- Outer shell of a 160 mm round indoor sweeper, under 60 high.
- Millimetres from the floor under the centre: x forward, y left, z up.
- Chassis below: towers end at z 32.4, with 2.3×8 screws reaching 6.6 further, at (20,±61), (−58,±37), (58,33).
- Dust bin drops in: x −57 to 11.6, rim z 46.5; 108 wide and down to z 12.2 ahead of x −12.2; behind, at most 75 wide and down to z 36.3. Under the deep part a nozzle, x 3.4 to 11.1 and 28.3 wide, goes on down to z 3. Latches 9.2 wide stand out 4 at (−57,0) and (−0.3,±54). Fingers must reach its sides.
- Lid behind x 31, radius 70.9: tongues 9 wide at y ±42; snap arms at 166° and 194° catch at z 37.9.
- Push button, 12 across, at (39.5,27.4), stroke 2; four ears, 3 wide and on the diagonals, reach 7.2 from its middle and keep it under the panel.
- Badge 30×0.5 at (31,0).
- Bumper band ahead of x 10: inside radius 74.3, z 10 to 49. Its tabs, 1.2 thick, up to z 15, at ±40° and ±75°.
- Fan draws from the bin's underside at (−40,0), through a foam seal 29 across, and blows 1.3 l/s at the rear wall, y 3–30, z 24–33.
- Charging plug enters at −103.5°, z 12.8; its jack, top z 16.2, must be held down.
- Cell, 6×42 at (19.3,−11.5), stands up to z 30.4 and must stay in its frame.
- 100,000 a year.

Skin, front panel and bin well are one ABS moulding, so the bin's well cannot shift against the lid's catches. The skin is 1.4 mm thick with 0.6° of draft; the well's wall is 1 mm.

The well leaves 0.5 mm round the bin, and a scoop on each side of the bin's waist gives at least 10 mm for the fingers. The lid's tongues enter two windows, and its arms snap under two short walls.

Posts hang down to the chassis towers, with 1.9 mm pilots in which the screws form their threads. A collar 5.2 mm deep guides the button over its 2 mm stroke. The badge lies in a recess 0.6 mm deep.

Seven exhaust slots, 3 × 9.2 mm, give about 180 mm², so 1.3 l/s leaves at some 7 m/s. They need a slide in the mould.

CAD program (CadQuery, mm):

```python
"""Upper body."""

from math import atan2, cos, degrees, hypot, radians, sin, sqrt, tan
import cadquery as cq

WALL = 1.4
THIN = 1.2
DRAFT, SKIN_DRAFT = 0.8, 0.6
PLAY = 0.25
BODY_R = 80
SKIRT_Z = 10
RIM_Z, RIM_INNER_R, RIM_CHAMFER = 49, 74.7, 0.7
REAR_END_X = 0
END_SLANT = 2.6
DRUM_R, LEDGE_Z = 74, 46.5
DECK_R, DECK_FOOT_R, DECK_Z = 70.4, 70.9, 50
SEAM_X, SEAM_GAP = 31, 0.5
BEZEL_R, BEZEL_Z = 18, 52.3
DISC_D, DISC_T, DISC_KEY_D = 30, 0.5, 2.2
BUTTON_AT = (39.5, 27.4)
BUTTON_D = 12
COLLAR_Z = 44.8
EAR_R = 7.2
EAR_W = 3
EAR_TURN = 45
PORT_ANGLE, PORT_W, PORT_Z = -103.5, 4.8, 12.8
VENT_YS, VENT_W, VENT_Z = [4 + 4 * k for k in range(7)], 3, (24.2, 33.4)  # exhaust slots in the rear wall
TONGUE_Y = 42
TONGUE_W = 9
DETENT_ANGLES = (166, 194)
DETENT_W = 8
CATCH_R = 71.5
CATCH_Z = 37.9
CATCH_LEAN = 0.8
TAB_ANGLES = (-75, -40, 40, 75)
TAB_TOP = 15
PILOT_D = 1.9
BOSS_D = 4.7
CASE_SCREWS = [(20, 61), (20, -61), (-58, 37), (-58, -37), (58, 33)]
TOWER_Z = 32.4
FLOOR_Z = 8
FLOOR_TOP = FLOOR_Z + WALL
CELL_AT = (19.3, -11.5)
CELL_SIZE = (6, 42, 20)
TAPE_T = 1
CELL_RIB_Y, CELL_RIB_GAP = -20, 0.8
JACK_SIZE, JACK_MOUTH_R = (11, 6, 6.8), 78.1  # barrel jack 3.5 x 1.35
FAN_X = -40
BIN_FRONT_X, BIN_STEP_X, BIN_REAR_X, BIN_HALF_W, BIN_CORNER_R = 11.6, -12.2, -57, 54, 6  # the dust bin's plan
WAIST_X, WAIST_HALF_W, TAIL_HALF_W = -33, 36, 12
BIN_FLOOR_Z, BIN_SHELF_Z, BIN_PLAY, BIN_WALL = 12.2, 36.3, 0.5, 1
MOUTH_L = 5.5
MOUTH_W = 26
MOUTH_Z = 3
SCOOP_REACH = 11.5
LATCH_W = 9
LATCH_TAB = 4
SEAL_D = (21, 29)
LATCHES = [(BIN_REAR_X, 0, 180), *[((BIN_FRONT_X + BIN_STEP_X) / 2, side * BIN_HALF_W, side * 90) for side in (1, -1)]]  # x, y, turn


def lean(height, angle=DRAFT):
    """How far a drafted wall moves over that height."""
    return height * tan(radians(angle))


def polar(r, angle):
    return r * cos(radians(angle)), r * sin(radians(angle))


def placed(shape, x, y, angle):
    """The shape turned about z, then moved to (x, y)."""
    return shape.rotate((0, 0, 0), (0, 0, 1), angle).translate((x, y, 0))


def rounded(x0, x1, y0, y1, r=0):
    sketch = cq.Sketch().push([((x0 + x1) / 2, (y0 + y1) / 2)]).rect(abs(x1 - x0), abs(y1 - y0)).reset()
    if r:
        sketch = sketch.vertices().fillet(r).reset()
    return sketch


def outline(points):
    """A closed figure through (u, v) corners; a third number is that corner's radius."""
    corners = [p[:2] for p in points]
    sketch = cq.Sketch().polygon([*corners, corners[0]]).reset()
    for u, v, *r in points:
        if r:
            sketch = sketch.vertices(cq.selectors.NearestToPointSelector((u, v, 0))).fillet(r[0]).reset()
    return sketch


def drafted(sketch, z0, z1, angle=DRAFT):
    """The sketch at z0, drawn out to z1 and narrowing by the draft."""
    return cq.Workplane("XY", origin=(0, 0, z0)).placeSketch(sketch).extrude(z1 - z0, taper=angle)


def spun(points):
    """A profile of (r, z) corners, revolved about z."""
    return cq.Workplane("XZ").placeSketch(outline(points)).revolve(360, (0, 0, 0), (0, 1, 0))


def boss(place, d, z0, z1, angle=DRAFT):
    """A round boss or hole, d across at z0, narrowing toward z1."""
    r, end = d / 2, d / 2 - lean(abs(z1 - z0), angle)
    return spun([(0, z0), (r, z0), (end, z1), (0, z1)]).translate((*place, 0))


def bore(place, d, z0, z1, lead=0.3):
    """A straight through hole with a lead-in at z0 and at z1."""
    r, way = d / 2, lead if z1 > z0 else -lead
    return spun([(0, z0), (r + lead, z0), (r, z0 + way), (r, z1 - way), (r + lead, z1), (0, z1)]).translate((*place, 0))


def pilot(place, z0, z1):
    """Drafted pilot hole for a screw, which enters at z0."""
    r, way = PILOT_D / 2, 0.3 if z1 > z0 else -0.3
    profile = [(0, z0), (r + 0.25, z0), (r, z0 + way), (r - lean(abs(z1 - z0), SKIN_DRAFT), z1), (0, z1)]
    return spun(profile).translate((*place, 0))


def rib(a, b, z0, z1, t=1.0):
    """An upright rib from a to b, t thick at its root z0."""
    bar = rounded(0, hypot(b[0] - a[0], b[1] - a[1]), -t / 2, t / 2)
    return placed(drafted(bar, z0, z1), *a, degrees(atan2(b[1] - a[1], b[0] - a[0])))


def rim_side(end_x, inset=0.0):
    """The plan of all that lies behind the slanted ends of the rear rim."""
    x = end_x - inset
    outer, inner, far = BODY_R + 3, RIM_INNER_R - 3, -2 * BODY_R
    # the rear rim ends in a rounded nose
    ends = [(x - 3, outer - 0.5 * inset), (x + END_SLANT, RIM_INNER_R + 2 - 0.5 * inset, 7 - inset), (x + END_SLANT + 0.4, inner)]
    return outline([(far, ends[0][1]), *ends, *[(u, -v, *r) for u, v, *r in ends[::-1]], (far, -ends[0][1])])


def rim_edge(foot, low, top):
    """The (r, z) corners of the chamfer on the outer wall's top edge."""
    r = foot - lean(top - RIM_CHAMFER - low, SKIN_DRAFT)
    return [(r, top - RIM_CHAMFER), (r - RIM_CHAMFER, top)]


def rear_drum(inset=0.0):
    """The rear wall with its rim; with an inset, the room inside."""
    foot, low = BODY_R - inset, SKIRT_Z - bool(inset)
    drum = spun([(0, low), (foot, low), *rim_edge(foot, low, RIM_Z - inset), (RIM_INNER_R + inset, RIM_Z - inset, 0.4),
                 (RIM_INNER_R + inset - 0.1, LEDGE_Z - inset), (0, LEDGE_Z - inset)])
    return drum.intersect(drafted(rim_side(REAR_END_X + 0.7, inset * 1.1), SKIRT_Z - 2, DECK_Z))


def front_drum(inset=0.0):
    foot, low = DRUM_R - inset, SKIRT_Z - bool(inset)
    return spun([(0, low), (foot, low), (foot - lean(LEDGE_Z - inset - low, SKIN_DRAFT), LEDGE_Z - inset, 0.4), (0, LEDGE_Z - inset)])


def deck(inset=0.0):
    """The raised top ahead of the seam; with an inset, the room under it."""
    low = LEDGE_Z - 2 * inset
    top = spun([(0, low), (DECK_FOOT_R - inset, low), (DECK_R - inset, DECK_Z - inset, 0.6), (0, DECK_Z - inset)])
    seam = [(-lean(DECK_Z - low + 1), low - 1), (0, DECK_Z - inset - 0.2), (0.6, DECK_Z - inset + 0.4), (2 * BODY_R, DECK_Z + 1), (2 * BODY_R, low - 1)]
    ahead = outline([(SEAM_X + SEAM_GAP / 2 + inset + x, z) for x, z in seam])
    return top.intersect(cq.Workplane("XZ").placeSketch(ahead).extrude(BODY_R, both=True))


def bezel(inset=0.0):
    low, top = LEDGE_Z - 2 * inset - 0.2, BEZEL_Z - inset * 1.4
    profile = [(0, low), (BEZEL_R - inset + 0.1, low), (BEZEL_R - inset, DECK_Z - inset), (BEZEL_R - inset - 0.3, top, 0.7), (0, top)]
    return spun(profile).translate((SEAM_X, 0, 0))


def disc_outline(play=0.0):
    r, key = DISC_D / 2 + play, DISC_KEY_D / 2 + play
    x = -sqrt(r * r - key * key)
    return (
        cq.Sketch()
        .arc((x, key), (r, 0), (x, -key))
        .arc((x, -key), (-r - 0.8, 0), (x, key))
        .assemble()
        .reset()
        .vertices()
        .fillet(0.4)
        .reset()
    )


def bin_plan(grow=0.0):
    """The bin at its rim: a wide dirt room, and a waist that the hand grips."""
    side, waist, step, r = BIN_HALF_W + grow, WAIST_HALF_W + grow, BIN_STEP_X - grow, BIN_CORNER_R + grow
    half = [(BIN_FRONT_X + grow, side, r), (step, side, r), (step, waist, 3 - grow), (WAIST_X - 0.41 * grow, waist, r), (BIN_REAR_X - grow, TAIL_HALF_W + 0.41 * grow, r)]
    return outline([*half, *[(x, -y, r) for x, y, r in half[::-1]]])


def bin_body(grow):
    """The dust bin's outside, grown to be the well: a deep dirt room and a shallow shelf over the fan."""
    side, sink = BIN_HALF_W + grow, grow - BIN_PLAY
    shelf = drafted(bin_plan(grow), LEDGE_Z, BIN_SHELF_Z - grow)
    room = rounded(BIN_STEP_X - grow, BIN_FRONT_X + grow, -side, side, BIN_CORNER_R + grow)
    return shelf.union(drafted(room, LEDGE_Z, BIN_FLOOR_Z - sink))


def bin_well(grow=0.0):
    """The well that takes the bin, with a finger scoop at each side of its waist and a pocket for each latch."""
    floor, reach, half = BIN_SHELF_Z - BIN_PLAY - grow, WAIST_HALF_W + SCOOP_REACH + grow, LATCH_W / 2 + 0.8 + grow
    well = bin_body(BIN_PLAY + grow)
    well = well.union(drafted(rounded(WAIST_X - 1 - grow, 0, -reach, reach, 7 + grow), LEDGE_Z, floor))
    pocket = drafted(rounded(-4, LATCH_TAB + 0.8 + grow, -half, half, 1 + grow), LEDGE_Z, floor)
    for x, y, angle in LATCHES:
        well = well.union(placed(pocket, x, y, angle))
    return well


def nozzle_outline(grow=0.0):
    """The air way of the nozzle as it lies at the bin's rim; its front is the inside of the bin's front wall."""
    front, more = BIN_FRONT_X - BIN_WALL, lean(LEDGE_Z - MOUTH_Z)
    return rounded(front - MOUTH_L - 2 * more - grow, front + grow, -MOUTH_W / 2 - more - grow, MOUTH_W / 2 + more + grow, 2.5 + grow)


def port_notch():
    """The arch that the charging plug passes."""
    half = PORT_W / 2
    notch = (
        cq.Workplane("YZ", origin=(JACK_MOUTH_R - 1, 0, 0))
        .moveTo(-half, PORT_Z)
        .lineTo(-half - 0.3, FLOOR_Z)
        .lineTo(half + 0.3, FLOOR_Z)
        .lineTo(half, PORT_Z)
        .threePointArc((0, PORT_Z + half), (-half, PORT_Z))
        .close()
        .extrude(5)
    )
    return placed(notch, 0, 0, PORT_ANGLE)


def tab_slot(angle):
    return placed(drafted(rounded(DRUM_R - 3, DRUM_R + 1, -1.2, 1.2), SKIRT_Z - 1, TAB_TOP + 0.1, 3), 0, 0, angle)


def ear_bar(play=0.0):
    """Two opposite ears of the button cap; with play, their slots."""
    return rounded(-EAR_R - play, EAR_R + play, -EAR_W / 2 - play, EAR_W / 2 + play)


def tapered_arm(side, width, angle):
    """A figure of (r, z) corners on +x, that wide at the ledge and narrowing downward."""
    arm = cq.Workplane("XZ").placeSketch(outline(side)).extrude(width, both=True)
    return arm.intersect(drafted(rounded(0, BODY_R, -width / 2, width / 2), LEDGE_Z + 1, CATCH_Z - 4, angle))


def detent_catch():
    """The wall under the ledge on whose lower edge a detent catches. It leans back along the lid's swing."""
    return tapered_arm([(CATCH_R + CATCH_LEAN, LEDGE_Z), (CATCH_R + CATCH_LEAN + THIN, LEDGE_Z), (CATCH_R + THIN, CATCH_Z), (CATCH_R, CATCH_Z)], DETENT_W, DRAFT)


def detent_way():
    return tapered_arm([(CATCH_R - 3, LEDGE_Z), (CATCH_R + CATCH_LEAN, LEDGE_Z), (CATCH_R, CATCH_Z), (CATCH_R - 2.4, CATCH_Z)], DETENT_W + 2, 3)


def make_upper_body():
    under = LEDGE_Z - WALL
    body = rear_drum().union(front_drum()).union(deck()).union(bezel())
    for room in (rear_drum(WALL), front_drum(WALL), deck(WALL), bezel(WALL)):
        body = body.cut(room)
    body = body.cut(drafted(disc_outline(0.15), BEZEL_Z, BEZEL_Z - DISC_T - 0.1, 0).translate((SEAM_X, 0, 0)))

    # Hole of the button, and the collar that guides the cap over its whole stroke, slotted for its ears
    body = body.union(boss(BUTTON_AT, BUTTON_D + 3, DECK_Z - 1, COLLAR_Z))
    body = body.cut(bore(BUTTON_AT, BUTTON_D + 2 * PLAY, DECK_Z, COLLAR_Z, 0.25))
    neck = DECK_Z - WALL / 2
    body = body.cut(boss(BUTTON_AT, BUTTON_D + 2 * (PLAY + lean(neck - COLLAR_Z, SKIN_DRAFT)), COLLAR_Z, neck, SKIN_DRAFT))
    for angle in (EAR_TURN, EAR_TURN + 90):
        body = body.cut(placed(drafted(ear_bar(0.4), COLLAR_Z, DECK_Z - WALL), *BUTTON_AT, angle))

    # Well for the bin, with openings for the nozzle and the air seal
    body = body.union(bin_well(BIN_WALL)).cut(bin_well())
    body = body.cut(drafted(nozzle_outline(BIN_WALL + 0.1), BIN_FLOOR_Z + 0.01, BIN_FLOOR_Z - 2, 0))
    body = body.cut(boss((FAN_X, 0), SEAL_D[1] + 3, BIN_SHELF_Z, BIN_SHELF_Z - 3, 0))

    # Screw posts, each with gussets
    for x, y in CASE_SCREWS:
        top = DECK_Z - 1 if x > SEAM_X else LEDGE_Z - 0.5
        body = body.union(boss((x, y), BOSS_D + 2 * lean(top - TOWER_Z), top, TOWER_Z))
        dx, dy = -y * 4.5 / hypot(x, y), x * 4.5 / hypot(x, y)
        body = body.union(rib((x - dx, y - dy), (x + dx, y + dy), top, under - 3, 0.9))
        body = body.cut(pilot((x, y), TOWER_Z, top - 1))

    # Windows for the lid's tongues; slots and catches for its detents
    for y in (TONGUE_Y, -TONGUE_Y):
        window = rounded(SEAM_X - 3, SEAM_X + 3, y - TONGUE_W / 2 - 0.5, y + TONGUE_W / 2 + 0.5)
        body = body.cut(drafted(window, under - 0.5, DECK_Z - WALL, 1))
    catch, way = detent_catch(), detent_way()
    for angle in DETENT_ANGLES:
        body = body.union(placed(catch, 0, 0, angle))
    for angle in DETENT_ANGLES:
        body = body.cut(placed(way, 0, 0, angle))

    # Rib that keeps the cell in its frame
    body = body.union(rib((BIN_FRONT_X + BIN_PLAY + 0.4, CELL_RIB_Y), (CELL_AT[0] + 2, CELL_RIB_Y), LEDGE_Z - 0.5, FLOOR_TOP + TAPE_T + CELL_SIZE[2] + CELL_RIB_GAP, 1.3))

    # Rib that holds the jack down, slots for the bumper's tabs, exhaust slots
    body = body.union(rib(polar(JACK_MOUTH_R - 4, PORT_ANGLE), polar(BODY_R - 1, PORT_ANGLE), RIM_Z - 3, FLOOR_TOP + JACK_SIZE[2] + 0.1, 1.4))
    for angle in TAB_ANGLES:
        body = body.cut(tab_slot(angle))
    vents = (
        cq.Workplane("YZ", origin=(-BODY_R, 0, 0))
        .pushPoints([(y, sum(VENT_Z) / 2) for y in VENT_YS])
        .slot2D(VENT_Z[1] - VENT_Z[0], VENT_W, 90)
        .extrude(9)
    )
    return body.cut(vents).cut(port_notch())


result = make_upper_body()
```
